A drone carries an upright rod antenna on the inner side of each leg, a 24 mm carbon tube splayed 16° from vertical. Take as datum a point on the leg's axis: the antenna, 12 mm in diameter and 86 mm long, hangs with its top at datum height and its axis 31.3 mm inward, and it screws onto a jack with an 8 × 8 mm body whose 6.35 mm thread reaches 9 mm down, 6 mm of it inside the antenna. The jack's 2 mm cable enters the leg through a 7 mm hole on its inner side, about 14 mm above the datum. The holder must not shield the antenna, must keep its place through vibration and landings, and can be slid on from the leg's end; 300 a year.

The leg leans and the antenna must not, so one piece holds two axes 16° apart. Sintered PA12 makes that shape without a tool, and it doesn't shield the antenna as metal would.

A ring of 28 mm surrounds the leg over 32 mm of length. A web 13 mm thick joins it to an upright boss of 17 mm. The boss has a square pocket of 8.4 mm, which keeps the jack from turning while the antenna is screwed on. Below a 3 mm floor, a shallow recess takes the antenna's top. The boss reaches down to the web's underside and leaves a wall of 2.2 mm round the recess; the web alone would leave edges of only 0.2 mm there, too thin to sinter.

A slit of 3.6 mm runs from the boss to the leg. One M3 screw across it, into a melted-in insert, tightens the ring. The same slit is the way for the 2 mm cable, so it needs no separate channel. That sets its width: when the ring closes from its bore of 24.2 mm onto the leg, the slit loses π × 0.2 = 0.6 mm, which leaves 3.0 mm when tight. A slit of 2.6 mm would clamp the leg as well, but the 2.0 mm left would nip the cable.

The ring is closed on its outer side, so the clamp goes on before the leg is fitted.

The part in CadQuery (millimetres):

```python
"""Antenna clamp. Upright, with its origin on the leg's axis; the antenna's boss stands toward -x."""

import math
import cadquery as cq

GLUE = 0.2  # on diameter, between the leg and the open ring
CLEAR = {3: 3.4, 4: 4.5}  # clearance holes
INSERT_D = 4
SPLAY = 16
LEG_D = 24
SKID_X = 232
SKID_CAP_D = 22
SKID_Z = SKID_CAP_D / 2
ANTENNA_X = 170
ANTENNA_D = 12
ANTENNA_TOP = 118
CLAMP_D, CLAMP_L, CLAMP_BOSS_D, CLAMP_WEB, CLAMP_LOW, CLAMP_HIGH, CLAMP_SLIT = 28, 32, 17, 13, -5, 21, 3.6
CLAMP_X = SKID_X - (ANTENNA_TOP - SKID_Z) * math.tan(math.radians(SPLAY))  # the leg's axis at the antenna's height
CLAMP_REACH = CLAMP_X - ANTENNA_X
CLAMP_SCREW = (-21, 2)
JACK_FLOOR = 3
SMA_D = 6.35

along = cq.Vector(-math.sin(math.radians(SPLAY)), 0, math.cos(math.radians(SPLAY)))
leg = cq.Plane(origin=(0, 0, 0), xDir=(0, 1, 0), normal=along)
x, z = CLAMP_SCREW


def boss(z0):
    """A workplane on the antenna's axis, at height z0."""
    return cq.Workplane("XY", origin=(-CLAMP_REACH, 0, z0))


ring = (
    cq.Workplane(leg)
    .workplane(offset=3 - CLAMP_L / 2)
    .circle(CLAMP_D / 2)
    .extrude(CLAMP_L)
    .edges("%CIRCLE")
    .chamfer(0.6)
)
web = (
    cq.Workplane("XZ", origin=(0, CLAMP_WEB / 2, 0))
    .polyline([
        (-CLAMP_REACH, CLAMP_LOW),
        (-6, CLAMP_LOW),
        (-10, CLAMP_HIGH - 4),
        (-20, CLAMP_HIGH - 1),
        (-CLAMP_REACH, CLAMP_HIGH - 1),
    ])
    .close()
    .extrude(CLAMP_WEB)
    .edges(cq.selectors.NearestToPointSelector((-20, 0, CLAMP_HIGH - 1)))
    .fillet(3)
)
leg_hole = (
    cq.Workplane(leg)
    .workplane(offset=-CLAMP_L)
    .circle((LEG_D + GLUE) / 2)
    .extrude(2 * CLAMP_L)
)
slit = cq.Workplane("XY").box(CLAMP_REACH, CLAMP_SLIT, 2 * CLAMP_L).translate((-CLAMP_REACH / 2, 0, 0))
screw = cq.Workplane("XZ", origin=(x, 0, z))

clamp = (
    ring
    .union(web)
    .union(boss(CLAMP_LOW).circle(CLAMP_BOSS_D / 2).extrude(CLAMP_HIGH - CLAMP_LOW))
    .cut(leg_hole)
    .cut(boss(CLAMP_LOW).circle((ANTENNA_D + 0.6) / 2).extrude(-CLAMP_LOW))
    .cut(boss(0).circle((SMA_D + 0.3) / 2).extrude(JACK_FLOOR))
    .cut(boss(JACK_FLOOR).rect(8.4, 8.4).extrude(CLAMP_HIGH - JACK_FLOOR))
    .cut(slit)  # the slit, and the coaxial cable's way
    .cut(screw.circle(CLEAR[3] / 2).extrude(-CLAMP_WEB))
    .cut(screw.circle(INSERT_D / 2).extrude(CLAMP_WEB))
)

result = clamp
```
